We need the base plate of a pool cleaner, 40,000 a year. It leads water and pebbles up from the floor, carries two runners, and clamps two soft skirts under the lower body.

Heights are from the floor, x from the middle, y forward. The underside sits at 10. The skirts fill 12.5 to 17.5. They have 14 mm holes at x ±44 and ±68, y 12, and at x ±26, y −26, and a 64.4 x 41.4 mm opening centred at y 13.5. Through the first four holes, 4.2 mm screws with 8 mm heads go up through the lower body, which bears at height 35. Through the other two they go into a shield that bears at 17.5.

The water enters a barrel of 50 mm outside diameter, axis at height 65, through a 32 x 25 mm port at y 18.5.

Each runner has four 4 mm studs with 5.2 mm heads at x ±44, y −28, −13, 27 and 42. Round each stud, the lower skirt, which is 2.5 mm thick, has a 10.6 mm hole. A separator's lugs, 5 wide and 1.2 thick, lie across the mouth at y 16.5 and reach x ±37.5. Expect 60 N of lift, chlorine and sun.

The plate has to clamp, guide water and hold the runners, and all of that can be drawn straight up and down. I mould it in ASA between two plates, without slides.

It is 160 x 102 mm and 2.5 mm thick. The mouth starts at 60 x 37 mm and narrows to about the port's 32 x 25 mm at height 28, with walls of 1.6 to 2 mm that run up to the barrel.

Six hollow posts pass through the skirts and locate them. Their 9.4 mm bores swallow the 8 mm screw heads, so nothing hangs below the sole, and each head bears on 2.5 mm of plastic at the top. The posts also set the height of the clamp, so tightening a screw can't crush the skirts further.

Round each stud hole stands a 10 mm collar, 2.5 mm high. It keeps the lower skirt off the stud's head, which needs room to spread. Shallow seats in the sole take the separator's lugs flush, so that the runners lie flat over them.

The model, in CadQuery:

```python
"""Foot."""

import cadquery as cq

WALL = 2.5
DRAFT = 1
HUB_Z = 65  # the tilt axis, level and fore and aft
PAD_Z, FOOT_Z, SKIRT = 10, 12.5, 2.5  # the sole rides 10 above the floor, so that pebbles, seeds and leaves reach the mouth
DECK_Z = FOOT_Z + 2 * SKIRT
MOUTH_Y, MOUTH = 13.5, (60, 37)
THROAT_Y, THROAT, THROAT_Z = 18.5, (32, 25), 28
FOOT, FOOT_Y, FOOT_CORNER = (160, 102), 7, 36
PAD_X = 44
STUD_Y, STUD_D, STUD_HEAD, COLLAR_D = (-35, -20, 20, 35), 4, 5.2, 10
POSTS = [(x, 12) for x in (-68, -44, 44, 68)]
SHIELD_POSTS = [(x, -26) for x in (-26, 26)]
POST_Z, POST_D, POST_BORE = 35, 14, 9.4
BIG_CLEAR = 4.6
VANE_Y = 16.5
VANE_LUG = (5, 7.5, 1.2)
BARREL_R = 25


def pegs(d, length, places, z, taper=0.0):
    """Round pins standing at z; taper is their draft, in degrees."""
    return cq.Workplane("XY", origin=(0, 0, z)).pushPoints(places).circle(d / 2).extrude(length, taper=taper)


def rounded(size, corner, y, z, grow=0.0):
    sketch = cq.Sketch().rect(size[0] + 2 * grow, size[1] + 2 * grow).vertices().fillet(corner + grow)
    return sketch.moved(cq.Location(cq.Vector(0, y, z)))


STUDS = [(side * PAD_X, FOOT_Y + y) for side in (-1, 1) for y in STUD_Y]


def funnel(grow):
    """The passage from the mouth to the barrel."""
    rows = [(MOUTH, 10, MOUTH_Y, PAD_Z, 0), (THROAT, 4, THROAT_Y, THROAT_Z, 0.4), (THROAT, 4, THROAT_Y, HUB_Z - 10, 0)]
    sections = [rounded(size, corner, y, z, grow + more) for size, corner, y, z, more in rows]
    return cq.Workplane("XY").placeSketch(*sections).loft(ruled=True)


def barrel(r, y0=-30.0, y1=60.0):
    return cq.Workplane("XZ", origin=(0, y1, HUB_Z)).circle(r).extrude(y1 - y0)


foot = (
    cq.Workplane("XY")
    .placeSketch(rounded(FOOT, FOOT_CORNER, FOOT_Y, PAD_Z))
    .extrude(FOOT_Z - PAD_Z)
    .union(funnel(2))
    .cut(funnel(0))
    .cut(barrel(BARREL_R))
)

for places, top in ((POSTS, POST_Z), (SHIELD_POSTS, DECK_Z)):
    foot = (
        foot.union(pegs(POST_D, top - FOOT_Z, places, FOOT_Z, taper=DRAFT))
        .cut(pegs(POST_BORE, top - WALL - PAD_Z, places, PAD_Z, taper=DRAFT))
        .cut(pegs(BIG_CLEAR, WALL, places, top - WALL))
    )

foot = (
    foot.union(pegs(COLLAR_D, SKIRT, STUDS, FOOT_Z))
    .cut(pegs(STUD_HEAD + 1, SKIRT, STUDS, FOOT_Z))
    .cut(pegs(STUD_D, FOOT_Z - PAD_Z, STUDS, PAD_Z))
)

# seats of the separator's lugs
seats = cq.Workplane("XY", origin=(0, VANE_Y, PAD_Z)).box(
    MOUTH[0] + 2 * VANE_LUG[1] + 0.2, VANE_LUG[0] + 0.2, 2 * VANE_LUG[2]
)

result = foot.cut(seats)
```
